- Job: carry the return pulley of a belt axis between two ball bearings. Three per robot, 300 a year.
- Datum: the pulley's middle, on the axis.
- Pulley: bore 10 H7, 23.4 long, with one M4 set screw at its middle. It has to slide on by hand, inside its block.
- Bearings: two 608 (8 x 22 x 7), inner faces at ±13.9. A shoulder may touch only the inner ring, up to 12.5 across.
- The shaft is pushed in from one side with that side's bearing already on; the other bearing is pressed on last.
- Ends stay within ±24.
- Load: 300 N radial from the belt, turning at up to 400 rpm, and no working torque.

Everything here is round and the fits matter, so the shaft is turned from C45 and its journals ground.

The order of assembly sets the steps. A 12 mm collar on one side stops both the pulley and the first bearing. From there a 9.98 mm seat runs through the pulley, which slides on. The seat ends at 13.9 mm, and its step down to the journal stops the second bearing. Only the two journals are oversize, at 8.009 mm, so only the bearings need pressing. Each journal runs 0.5 mm past its bearing, which makes the shaft 42.8 mm long.

A flat 12 mm long and about 0.5 mm deep takes the set screw, so its mark can't jam the pulley.

Taking all 300 N at mid-span, bending is 150 x 17.4 = 2,610 N mm, or about 28 MPa in the 10 mm section at its flat. Stiffness and fits decide here, not strength.

The model, in CadQuery:

```python
"""Idler shaft."""

import cadquery as cq

PULLEY_FACE = 21
PULLEY_FLANGE_T = 1.2
PULLEY_BORE = 10
BLOCK_W = 44
BEARING_W = 7
SHAFT_D = 8
JOURNAL_D = SHAFT_D + 0.009  # m5, under the bearings only
PULLEY_SEAT_D = PULLEY_BORE - 0.02  # f7: the pulley, bored H7, slides on
SHAFT_COLLAR_D = 12
SPIGOT_H = 1
END_PLAY = 0.2
BEARING_IN = (BLOCK_W - END_PLAY) / 2 - SPIGOT_H - BEARING_W
PULLEY_END = PULLEY_FACE / 2 + PULLEY_FLANGE_T
SHAFT_END = BEARING_IN + BEARING_W + 0.5
FLAT_L, FLAT_DEEP = 12, 0.5  # for the pulley's set screw
LEAD_IN = 0.5

# Diameter, start and end of the far journal, the pulley's seat, its collar and the near journal
shaft_steps = [
    (JOURNAL_D, -SHAFT_END, -BEARING_IN),
    (PULLEY_SEAT_D, -BEARING_IN, PULLEY_END),
    (SHAFT_COLLAR_D, PULLEY_END, BEARING_IN),
    (JOURNAL_D, BEARING_IN, SHAFT_END),
]
profile = [(0, -SHAFT_END), *[(d / 2, z) for d, *span in shaft_steps for z in span], (0, SHAFT_END)]

shaft = cq.Workplane("XZ").polyline(profile).close().revolve(360, (0, 0), (0, 1))
shaft = shaft.faces("<Z or >Z").edges().chamfer(LEAD_IN)
shaft = (
    shaft.faces("%PLANE").faces(">Z[1]")
    .edges(cq.selectors.RadiusNthSelector(-1))
    .chamfer(0.3)
)

flat = cq.Workplane("XY").box(PULLEY_BORE, 2 * FLAT_DEEP, FLAT_L).translate((0, PULLEY_BORE / 2, 0))

result = shaft.cut(flat)
```
